A thin flat cable hangs from a sprung reel down to a tote gripper, and its lower end must be held upright on the gripper's plate. The cable ends in a moulded plate, 38 wide, 20 high and 3 thick, with two 4.5 mm holes 27 mm apart, which have to stand 30 mm above the gripper's plate; the anchor's face behind it lies 8 mm from the axis of a 6.6 mm hole in the 2.28 mm gripper plate. The reel pulls upward with about 5 N, a deck comes down to 95 mm above the plate when the gripper is home, and one anchor for each of 600 machines a year is enough.

Five newtons ask for nothing but a block that is easy to make. I saw 40 mm lengths from 38.1 × 15.9 mm flat bar in 6061-T6 and tap three holes; the bar's own faces serve as they are.

The bar's width matches the cable's end plate. Its thickness puts the front face 7.9 mm from the middle, which is where the face must be when the fixing screw sits centrally in the bottom. That M6 thread is 16 mm deep and has 4.9 mm of metal on either side.

The two M4 threads, 27 mm apart and 30 mm up, go right through, so they need no depth control and chips fall out. At 40 mm high the block backs the whole end plate and stays 55 mm below the deck. One screw is enough, as the pull passes within 10 mm of its axis.

The model, in FreeCAD:

```python
"""Cable anchor. The flat cable's end is screwed to the face at z = 0; y is up, from y = 0 on the gripper's plate"""

import FreeCAD as App
import Part
from FreeCAD import Vector

PITCH = {3: 0.5, 4: 0.7, 5: 0.8, 6: 1, 8: 1.25, 12: 1.75}
TAP_DRILL = {3: 2.5, 4: 3.3, 5: 4.2, 6: 5, 8: 6.8, 12: 10.2}
ANCHOR_WIDE, ANCHOR_THICK, ANCHOR_HEIGHT, ANCHOR_SCREWS = 38.1, 15.875, 40, [(-13.5, 30), (13.5, 30)]
DOWN = Vector(0, 0, -1)


def level(points, z):
    return [Vector(x, y, z) for x, y in points]


def block(x0, x1, y0, y1, z0, z1):
    return Part.makeBox(x1 - x0, y1 - y0, z1 - z0, Vector(x0, y0, z0))


def drilled(shape, points, d, depth, way=DOWN):
    return shape.cut([Part.makeCylinder(d / 2, depth, p, way) for p in points])


def tapped_blind(shape, points, size, depth, way=DOWN):
    shape = drilled(shape, points, size, depth, way)
    return drilled(shape, points, TAP_DRILL[size], depth + 3 * PITCH[size], way)


anchor = block(-ANCHOR_WIDE / 2, ANCHOR_WIDE / 2, 0, ANCHOR_HEIGHT, -ANCHOR_THICK, 0)
anchor = tapped_blind(anchor, [Vector(0, 0, -ANCHOR_THICK / 2)], 6, 16, Vector(0, 1, 0))
anchor = drilled(anchor, level(ANCHOR_SCREWS, 0), 4, ANCHOR_THICK)

result = anchor.removeSplitter()
Part.show(result)
```
